- Carries one arm of a multirotor into the frame. Datum: aircraft's centre axis, arm axis z = 0, x outward along the arm.
- The arm's socket has a 29.6 mm round nose on the arm axis, from x = 120 to 150, to be bonded with 0.2 mm of glue all round.
- Below, a plate at z = −60 takes two M4 screws from underneath, at x = 61 and 73. Above, a deck with its underside at z = −12.5 takes one M4 screw from the top, at x = 100.
- Load: 42 N up or down at x = 500.
- The arm's wires run along both sides and are held by a 2.5 mm cable tie at x = 108.
- Room: a circuit board ends at x = 52; beyond x = 137 the bracket lies in a 38.5 mm bore.
- Vibration, some damp. 720 a year.

The load turns about the foot: 42 N × 433 mm over the 47.5 mm between plate and deck is about 380 N of push and pull. One upright rib carries that best, with a foot, a boss and a hoop on it. Such a shape wastes much metal if milled from solid, so it is investment-cast in A356 and heat-treated to T6. Only the foot, boss and holes are machined.

The rib is 4 mm thick and about 18 mm deep where it meets the hoop: 42 N × 384 mm / 223 mm³ = 72 MPa. The stress peaks at the junction, so the knee in the lower edge keeps the rib deep there. The hoop's underside also swells from 2 mm to 6 mm toward its inner end, and 4 mm radii blend the two.

The hoop is 24 mm long and bored to 30 mm for the glue. A 3.5 mm hole takes the cable tie.

The part in CadQuery (millimetres):

```python
"""Wall bracket. Its hoop is bonded on a socket's nose; it takes the arm's moment into deck and belly plate, as a push and a pull. It is heat-treated to T6."""

import cadquery as cq

BELLY_Z = -60
JOINT_X = 189
SOCKET_L = 69
NOSE_D = 30
DECK_Z = -12.5
DECK_SCREW_R = 100
FOOT_SCREWS, FOOT_H, BOSS_D, BOSS_H = (61, 73), 13, 8, 11
HOOP_X, HOOP_L, HOOP_D = JOINT_X - SOCKET_L, 24, 34
HOOP_SWELL, HOOP_BLEND = 4, 4  # the hoop's underside swells toward its inner end, where the rib bears on it
RIB_T, RIB_TOP, RIB_HEEL, RIB_TOE, RIB_BLEND = 4, -16, -57, 138, 0.8
RIB_KNEE, RIB_KNEE_R = (128, -28), 20  # it keeps the rib deep under the hoop
TIE_R = 108
TIE_T = 1
TIE_H = 4
TIE_HOLE = 3.5


def bracket_form(bore):
    """The bracket at its finished sizes, still without its screw holes: foot, boss and hoop on one rib."""
    inner, outer = FOOT_SCREWS
    rib = (
        cq.Workplane("XZ", origin=(0, RIB_T / 2, 0))
        .polyline([(inner - 1, BELLY_Z + FOOT_H), (inner - 1, RIB_HEEL), (outer, RIB_HEEL), RIB_KNEE, (RIB_TOE, RIB_TOP), (DECK_SCREW_R, RIB_TOP)])
        .close()
        .extrude(RIB_T)
        .edges(cq.selectors.NearestToPointSelector((RIB_KNEE[0], 0, RIB_KNEE[1])))
        .fillet(RIB_KNEE_R)
    )
    foot = (
        cq.Workplane("XY", origin=((inner + outer) / 2, 0, BELLY_Z))
        .slot2D(outer - inner + BOSS_D, BOSS_D)
        .extrude(FOOT_H)
    )
    boss = cq.Workplane("XY", origin=(DECK_SCREW_R, 0, DECK_Z - BOSS_H)).circle(BOSS_D / 2).extrude(BOSS_H)
    hoop = (
        cq.Workplane(cq.Plane(origin=(HOOP_X, 0, -HOOP_SWELL / 2), xDir=(0, 0, 1), normal=(1, 0, 0)))
        .circle((HOOP_D + HOOP_SWELL) / 2)
        .workplane(offset=HOOP_L)
        .moveTo(HOOP_SWELL / 2, 0)
        .circle(HOOP_D / 2)
        .loft()
    )

    # each part is blended where the rib runs into it
    y = RIB_T / 2 + 0.5
    form = (
        rib.union(foot)
        .edges(cq.selectors.BoxSelector((inner, -y, RIB_HEEL + 1), (outer + BOSS_D / 2 + 0.5, y, BELLY_Z + FOOT_H + 1)))
        .fillet(RIB_BLEND)
    )
    form = (
        form.union(boss)
        .edges(
            cq.selectors.BoxSelector(
                (DECK_SCREW_R - BOSS_D / 2 - 1, -y, DECK_Z - BOSS_H - 1),
                (DECK_SCREW_R + BOSS_D / 2 + 1, y, RIB_TOP + 1),
            )
        )
        .fillet(RIB_BLEND)
    )
    form = (
        form.union(hoop)
        .edges(cq.selectors.BoxSelector((HOOP_X - 1, -y, RIB_TOP - 4.7), (RIB_TOE, y, RIB_TOP + 1)))
        .fillet(HOOP_BLEND)
    )

    nose = cq.Workplane("YZ", origin=(HOOP_X - HOOP_BLEND, 0, 0)).circle(bore / 2).extrude(HOOP_L + HOOP_BLEND)
    tie_l = RIB_T + 2 * RIB_BLEND
    tie = cq.Workplane("XZ", origin=(TIE_R, tie_l / 2, RIB_TOP - TIE_H - TIE_T)).circle(TIE_HOLE / 2).extrude(tie_l)
    return form.cut(nose).cut(tie)


foot_holes = (
    cq.Workplane("XY", origin=(0, 0, BELLY_Z))
    .pushPoints([(x, 0) for x in FOOT_SCREWS])
    .circle(4 / 2)
    .extrude(FOOT_H - 3.5)  # M4
)
deck_hole = cq.Workplane("XY", origin=(DECK_SCREW_R, 0, DECK_Z)).circle(4 / 2).extrude(-(BOSS_H - 3))  # M4

bracket = bracket_form(NOSE_D).cut(foot_holes).cut(deck_hole)

result = bracket
```
